Design the sloping control panel of a mains bench heater, with the apron below it and the case top back to the well. The panel is 98.5 mm long and leans 34° from upright. From the middle of its lower edge, x across, y up the slope:
- Potentiometer (M7 bush): (42, 43.5), shoulder 10 mm above its board. Board screws: (−10, 24), (−10, 68), (48, 24), (62, 50).
- 3 mm lamps: (27.5, 63), (57, 63), (61.5, 27.5).
- The knob's 1.5 mm rib, 3.8 mm off the panel at 10 mm radius, must stop 150° left and 120° right of upright.
- Cheeks: seams x ±74.5, 1.2 mm skins over 4 mm lips, lugs x ±69, y 13 and 84, 11.5 mm deep.
- Well rim 95 mm behind the edge, case top 71.5 mm above, base floor 18 mm below.
A gasket lifts the rear strip with 13 N; hands press 100 N. Expect drips and ethanol. Yearly: 1,500.

Nearly everything here mounts square to the panel, so that is the direction in which the mould opens. Holes, bosses and the knob's stop then need no slides. The material is PC-ABS V0, flame-retardant because there is mains behind it, with 2.5 mm walls.

Four bosses, 10 mm high, hold the board so that the potentiometer's shoulder meets the panel's back. Round its bush stands a collar 3 mm high, which keeps drips off. Just under a quarter of it rises to 7 mm and overlaps the knob's rib by 3.2 mm. That leaves 270 degrees of travel.

Each lamp hole has a 4.6 mm seat behind it. Round a 3 mm lamp this leaves 0.8 mm, which squeezes a 1 mm O-ring by 20%.

The side edges step down into lips under the cheeks' skins, and four 9 mm bosses meet the lugs. Five webs run under the rear strip and on down the panel, to hold the strip's edge against the gasket. A hand's 100 N there still needs a test.

The model, in CadQuery:

```python
"""Front. Fascia, apron and the strip of top in front of the well."""

from math import cos, radians, sin, tan
import cadquery as cq

SIDES = (-1, 1)
WALL, DRAFT, RIB_DRAFT, GAP = 2.5, 1, 0.5, 0.2
SEAM = 74.5
SIDE = 99
BOTTOM, TOP, REAR = 9, 102, 124
SKIN = 1.2
LAP = 4
CORNER = 3.5
LIP_BLEND = 15
NOSE_GATE = (8, 1.5, 1.5)
SLOPE = 34
FASCIA_H = 98.5
FASCIA_RISE = 13
PANEL = cq.Plane((0, -152, 30.5), (1, 0, 0), (0, -cos(radians(SLOPE)), sin(radians(SLOPE))))  # the fascia's face, from its lower edge
LUG_X = 69
FRONT_LUGS = (13, 84)
WEBS = 5
WEB_PITCH = 17
WEB_H = 6
WEB_DEEP = 8
BOSS_D = 6.2
BOSS_H = 9
PILOT = 2.3
RIB_T = 1.6
DIAL = (42, 43.5)
OFF = -150
COLLAR_D, COLLAR_T, COLLAR_H, STOP_H, STOP_RIB = 20.6, 1.3, 3, 7, 1.5  # under the knob: keeps drips off the bush, and stops the knob's rib at both ends of the scale
LAMPS = {"Hot lamp": (27.5, 63), "Heat lamp": (57, 63), "Power lamp": (61.5, 27.5)}
LAMP_HOLE, BUSH_HOLE = 3.4, 7.3
LAMP_SEAT = (4.6, 1.5)
LAMP_BOSS = (7, 0.8)
POT_FRONT = 10
RIM = (173, 114)
RIM_GAP = 0.4
RIM_LAP = 4.2
CONTROL_AT = (26, 46)
CONTROL_HOLES = [(-36, -22), (-36, 22), (36, 4), (22, -22)]


def on_panel(up, out=0):
    """y and z of a point up the fascia and out from it."""
    return PANEL.toWorldCoords((0, up, out)).toTuple()[1:]


def at_height(z, out):
    """y and z where a face parallel to the fascia reaches height z."""
    return on_panel((z - on_panel(0, out)[1]) / cos(radians(SLOPE)), out)


def under(z):
    """A workplane at height z that faces down; its y runs backwards."""
    return cq.Workplane(cq.Plane((0, 0, z), (1, 0, 0), (0, 0, -1)))


def rounded(points, radii):
    """A closed side view with a radius for each corner."""
    corners = [cq.Vector(0, y, z) for y, z in points]
    wire = cq.Wire.makePolygon(corners, close=True)
    for corner, radius in zip(corners, radii):
        vertex = min(wire.Vertices(), key=lambda v: (v.Center() - corner).Length)
        wire = wire.fillet2D(radius, [vertex])
    return wire


def case_outline():
    """The side view that cheeks and centre section share."""
    lip = (on_panel(FASCIA_H)[1] - TOP) / tan(radians(SLOPE - 2))
    points = [at_height(BOTTOM, -FASCIA_RISE), (REAR - (TOP - BOTTOM) * tan(radians(RIB_DRAFT)), BOTTOM), (REAR, TOP),
              (on_panel(FASCIA_H)[0] + lip, TOP), on_panel(FASCIA_H), on_panel(0), on_panel(-0.5, -FASCIA_RISE)]
    return rounded(points, [CORNER, CORNER, CORNER, LIP_BLEND, CORNER, CORNER, 1])


def inside(outline, depth=WALL):
    return outline.offset2D(-depth, "arc")[0]


def across(outline, half):
    """A side view, extruded to both sides of the middle."""
    return cq.Workplane("YZ").newObject([outline]).toPending().extrude(half, both=True)


def centre_steps():
    """Side view and half width of the centre section's face, and of its lips under the cheeks."""
    return (case_outline(), SEAM), (inside(case_outline(), SKIN + GAP), SEAM + LAP)


def cored(d, depth):
    """A moulded hole, down from z = 0; d is its size half way."""
    lean = depth / 2 * tan(radians(RIB_DRAFT))
    return cq.Workplane(obj=cq.Solid.makeCone(d / 2 - lean, d / 2 + lean, depth)).translate((0, 0, -depth))


def boss(height, d=BOSS_D, pilot=PILOT):
    """A screw boss that stands on z = 0."""
    post = cq.Solid.makeCone(d / 2 + height * tan(radians(RIB_DRAFT)), d / 2, height)
    return cq.Workplane(obj=post).cut(cored(pilot, height).translate((0, 0, height)))


def front_outside():
    """The front's outer shape, in the fascia's own axes, down to the nose of the apron."""
    outside = cq.Workplane("XY")
    for outline, half in centre_steps():
        step = (
            across(outline, half)
            .intersect(cq.Workplane("XY").box(400, 200, 300).translate((0, -RIM[1] / 2 - RIM_GAP - 100, 0)))
            .intersect(
                cq.Workplane(PANEL)
                .workplane(offset=-FASCIA_RISE - 30)
                .rect(2 * half - GAP, 300)
                .extrude(50, taper=RIB_DRAFT)
            )
        )
        step = cq.Workplane(obj=step.val().moved(PANEL.location.inverse))
        outside = outside.union(step) if outside.objects else step
    collar = (  # one quarter of it rises as the stop
        cq.Workplane("XY")
        .moveTo(STOP_RIB / 2 - 0.1, STOP_RIB / 2 - 0.1)
        .rect(COLLAR_D, COLLAR_D, centered=False)
        .extrude(STOP_H, taper=RIB_DRAFT)
        .union(cq.Workplane("XY").box(COLLAR_D, COLLAR_D, COLLAR_H, centered=(True, True, False)))
        .intersect(cq.Workplane(obj=cq.Solid.makeCone(COLLAR_D / 2, COLLAR_D / 2 - STOP_H * tan(radians(DRAFT)), STOP_H)))
        .cut(cored(COLLAR_D - 2 * COLLAR_T, STOP_H).translate((0, 0, STOP_H)))
    )
    return outside.union(collar.rotate((0, 0, 0), (0, 0, 1), 90 - OFF).translate((*DIAL, 0)))


end, ceiling = -RIM[1] / 2 - RIM_LAP - 1, TOP - WALL
webs = (  # they run under the strip and on down the fascia
    cq.Workplane(PANEL)
    .rarray(WEB_PITCH, 1, WEBS, 1)
    .rect(RIB_T, 300)
    .extrude(-40, taper=RIB_DRAFT)
    .intersect(
        cq.Workplane("YZ")
        .polyline([on_panel(0), on_panel(0, -WALL - WEB_DEEP), at_height(ceiling - WEB_H - 10, -WALL - WEB_DEEP), (end - 4 * WEB_H, ceiling - WEB_H),
                   (end - WEB_H, ceiling - WEB_H), (end + WEB_H, ceiling + WEB_H), on_panel(FASCIA_H + 10)])
        .close()
        .extrude(SEAM, both=True)
    )
)
room = (
    across(inside(case_outline()), SIDE)
    .cut(webs)
    .union(cq.Workplane(PANEL).workplane(offset=-FASCIA_RISE - CORNER).rect(2 * SIDE, 140).extrude(-40))
)

front = front_outside().cut(cq.Workplane(obj=room.val().moved(PANEL.location.inverse)))
front = front.union(
    under(-WALL)
    .pushPoints([(s * LUG_X, -up) for s in SIDES for up in FRONT_LUGS])
    .eachpoint(lambda at: boss(BOSS_H).val().moved(at), True)
)
front = front.union(
    under(-WALL)
    .pushPoints([(CONTROL_AT[0] + x, -CONTROL_AT[1] - y) for x, y in CONTROL_HOLES])
    .eachpoint(lambda at: boss(POT_FRONT).val().moved(at), True)
)
front = front.union(  # a flat for the gate, under the nose
    cq.Workplane("XY")
    .box(*NOSE_GATE, centered=(True, False, False))
    .translate((0, front.val().BoundingBox().ymin, -FASCIA_RISE - CORNER))
)
front = front.cut(cq.Workplane("XY").pushPoints([DIAL]).circle(BUSH_HOLE / 2).extrude(-WALL))
lamps = [(x, -y) for x, y in LAMPS.values()]
front = front.union(under(-WALL).pushPoints(lamps).circle(LAMP_BOSS[0] / 2).extrude(LAMP_BOSS[1]))
front = (
    front.copyWorkplane(under(-WALL - LAMP_BOSS[1]))
    .pushPoints(lamps)
    .cboreHole(LAMP_HOLE, LAMP_SEAT[0], LAMP_SEAT[1], WALL + LAMP_BOSS[1])
)

result = front
```
